To tune a laser's light path, a membrane mirror on a glass block must be moved 2 µm each way along its own axis. The mirror is 16 mm round and 4.4 mm high above the glass; its 3 mm centre post ends at 4.8 mm and resists with 1.0 N/µm. Two piezo discs, 13 mm round, 0.2 mm thick with a 4.4 mm hole, supply 3.9 N by bowing whatever they are cemented to, and an M2 × 3 mm set screw passes the motion to the post. The part stands on the glass round the mirror, where the flat face reaches only 10.4 mm from the axis on one side. A housing wall slopes overhead, 6.9 mm up at 9 mm off the axis. Fine 0.4 mm wires must reach the inner disc. It works from −40 to +70 °C on glass that does not grow; 900 a year.

For 2 µm from 3.9 N, part and mirror together may take 1.95 N/µm, which leaves 0.95 for the part. A cup with a 0.25 mm floor as its diaphragm takes about 0.8, an estimate to be tested, and gives 2.2 µm.

The floor's underside is 5.6 mm up, so the inner disc clears the post by 0.6 mm. Over 60 K that height grows 0.44 µm in Invar; stainless steel 304 would grow 5.8 µm, more than the stroke each way. Invar also spares the cement on the glass.

The 16.1 mm bore clears the mirror. A foot 20 mm across gives the cement a wider ring yet stays on the flat face, and above it the wall thins to 0.8 mm. The top edge stands at 5.85 mm, under the housing.

Bore, floor and thread are turned in one chucking, so the screw meets the post squarely. A small boss gives 2.2 mm of thread, and two 1 mm holes let the wires out.

CAD program (OpenSCAD, mm):

```openscad
/* Actuator cup. Its floor is the diaphragm that the two piezo discs bow. Each disc has a line of its own; both rest at 62.5 V, and one rises toward 125 V as the other falls toward 0,
so neither is ever driven against its poling. That gives 3.9 N each way, or 2 micrometres against floor and mirror, which take 0.8 and 1.0 N a micrometre. */

$fn = 96;
eps = 0.01;

CUP_BORE = 16.1;
CUP_D = 17.7;
CUP_FOOT_D = 20;
CUP_FOOT_H = 3;
CUP_DEPTH = 5.6;
CUP_WEB = 0.25;
CUP_BOSS_D = 4;
CUP_BOSS_H = 1.95;
CUP_THREAD = 2;
CUP_WIRE_HOLE = 1;
CUP_WIRE_H = 5;
CUP_WIRE_AT = [90, 270];

// A place on a round wall of radius r about the cup's axis: z points outward, y up.
module on_wall(degrees, z, r) {
    rotate([0, 0, degrees])
        translate([r, 0, z])
            rotate([90, 0, 90])
                children();
}

CUP_TOP = CUP_DEPTH + CUP_WEB;
CUP_OUTSIDE = [
    [CUP_FOOT_D / 2, 0],
    [CUP_FOOT_D / 2, CUP_FOOT_H],
    [CUP_D / 2, CUP_FOOT_H],
    [CUP_D / 2, CUP_TOP],
    [CUP_BOSS_D / 2, CUP_TOP],
    [CUP_BOSS_D / 2, CUP_TOP + CUP_BOSS_H]
];
CUP_INSIDE = [
    [CUP_THREAD / 2, CUP_TOP + CUP_BOSS_H],
    [CUP_THREAD / 2, CUP_DEPTH],
    [CUP_BORE / 2, CUP_DEPTH],
    [CUP_BORE / 2, 0.3],
    [CUP_BORE / 2 + 0.3, 0]
];

module cup() {
    difference() {
        rotate_extrude()
            polygon(concat(CUP_OUTSIDE, CUP_INSIDE));

        for (a = CUP_WIRE_AT)  // for the inner disc's wires
            on_wall(a, CUP_WIRE_H, CUP_D / 2)
                translate([0, 0, CUP_BORE - CUP_D])
                    cylinder(h = CUP_D - CUP_BORE + eps, d = CUP_WIRE_HOLE);
    }
}

cup();
```
